Each wheel of a levelling platform sits on a swinging leg. You are designing the leg's bearing housing.

It turns on a fixed 40 mm pin between two lugs whose inner faces are 206 mm apart. Use two bought flanged bronze bushes: 46 mm outside (H7 seat), 40 long, of which the flange takes 3. Allow 2 mm of shims at each end and 0.5 mm of play.

From the middle between the lugs, outboard positive, 8 mm leg plates are welded on at 1 and 93 mm, and 12 mm lever plates at -80 and -26. The wheel pushes up with 17 kN at 290 mm, 465 mm from the pin's axis. The levers are pulled with 55 kN at -53, about level, so nearly square to the wheel's push.

Grease must reach the bushes from a nipple at 47 mm. Mud and washing, slow swinging through 93°. 240 a year.

The lugs leave 206 mm. Two flanges, the shims and the play take 10.5, so the housing is 195.5 mm long. I put the bushes at its very ends, because the wheel hangs far outboard and a wide base keeps their load down. Even so the inner one sees about 50 kN, which over 40 × 40 mm is 31 MPa, at a slow swing.

I turn it from S355 hollow bar, 80 mm outside. That leaves a 17 mm wall round the bush seats, so four plates can be welded on without pulling the seats far out of round. They are still reamed in line after welding. Between them the bore is 42 mm: it clears the pin, makes a shoulder behind each seat, and leaves a ring-shaped room for grease.

An M8 × 1 hole leads into that room 47 mm off the middle, about 10 mm short of the outer bush. A 0.5 mm chamfer leads each bush in.

The part in build123d (millimetres):

```python
"""Leg boss. A nipple feeds grease into the room between its bushes."""

import math
from build123d import *

STRAP = 8
PLATE = 12
SCISSOR = (60, 120, 6)
END_PLAY = 0.5
SHIM = 2
BUSH_D = 46
BUSH_L = 40
BUSH_RIM = 3
BUSH_LEAD = 0.5
NIPPLE = (8, 1)
BOSS_D, BOSS_BORE = 60, 42
CHEEK_X = 171
LEG_LUG_X = 389
ARM_LUG_X = 90
LEG_X = 327
LEG_BOSS_X = (CHEEK_X + LEG_LUG_X) / 2
ARM_HALF = 80
OUTER_X = 375
EAR_X = (291, 319)
DECK_EAR_X = 415
CENTRE_D = 80
BUSHED = 2 * (BUSH_RIM + SHIM) + END_PLAY
BOSSES = {
    "Leg boss": (BOSS_D + 20, LEG_LUG_X - CHEEK_X - PLATE - BUSHED),
    "Arm boss": (BOSS_D, 2 * ARM_LUG_X - PLATE - BUSHED),
    "Bracket boss": (BOSS_D, 2 * (ARM_HALF - STRAP) - BUSHED),
    "Base tube": (BOSS_D, 2 * EAR_X[0] - PLATE - BUSHED),
    "Centre tube": (CENTRE_D, 2 * OUTER_X - SCISSOR[0] - 10 - BUSHED),
    "Top tube": (BOSS_D, 2 * DECK_EAR_X - PLATE - BUSHED),
}
Z = Vector(0, 0, 1)
CUT = Mode.SUBTRACT


def contour(corners):
    """A face through corners (x, y) or (x, y, fillet); with a fourth item, the outline runs round (x, y) at that radius."""
    points, rounds = [Vector(*c[:2]) for c in corners], []
    sense = 1e-9 + sum(a.cross(b).Z for a, b in zip(points, points[1:] + points[:1]))
    for k, corner in enumerate(corners):
        back, on = ((points[j % len(points)] - points[k]).normalized() for j in (k - 1, k + 1))
        radius = corner[2] if len(corner) > 2 else 0
        inward = (back + on).normalized() * (radius / math.sin(math.radians(back.get_angle(on) / 2))) if len(corner) == 3 else Vector()
        rounds.append((points[k] + inward, math.copysign(radius, sense if len(corner) == 4 else on.cross(back).Z)))
    lines = []
    for (a, ra), (b, rb) in zip(rounds, rounds[1:] + rounds[:1]):
        way = (b - a).normalized().rotate(Axis.Z, -math.degrees(math.asin((rb - ra) / (b - a).length)))
        lines.append((a + way.cross(Z) * ra, b + way.cross(Z) * rb, way))
    edges = []
    for (a, b, way), (c, _, _) in zip(lines, lines[1:] + lines[:1]):
        edges += [Edge.make_line(a, b)] + ([Edge.make_tangent_arc(b, way, c)] if (c - b).length > 1e-6 else [])
    face = Face(Wire(edges))
    return face if face.normal_at().Z > 0 else -face


def outline(plane, corners, holes=(), windows=()):
    """A sketch: one contour, less holes (x, y, diameter) and windows (contours)."""
    with BuildSketch(plane) as sketch:
        add(contour(corners))
        for x, y, d in holes:
            with Locations((x, y)):
                Circle(d / 2, mode=CUT)
        if windows:
            add([contour(w) for w in windows], mode=CUT)
    return sketch.sketch


def circles(plane, spots, d):
    with BuildSketch(plane) as sketch:
        with Locations(*spots):
            Circle(d / 2)
    return sketch.sketch


def lathe(points):
    """Half the section (radius, z) of a round piece."""
    return outline(Plane.XZ, points)


def bushed_boss(name):
    """Hollow bar with a bush seat in each end."""
    d, length = BOSSES[name]
    z, seat = length / 2, BUSH_D / 2
    end = [(BOSS_BORE / 2, z - BUSH_L - 1.2), (seat, z - BUSH_L), (seat, z - BUSH_LEAD), (seat + BUSH_LEAD, z), (d / 2, z)]
    with BuildPart() as p:
        revolve(lathe(end + [(r, -z) for r, z in reversed(end)]), Axis.Z)
    return p.part


with BuildPart() as p:
    add(bushed_boss("Leg boss"))
    extrude(circles(Plane.YZ, [(0, LEG_X - LEG_BOSS_X)], NIPPLE[0]), BOSS_D, mode=CUT)

result = p.part
```
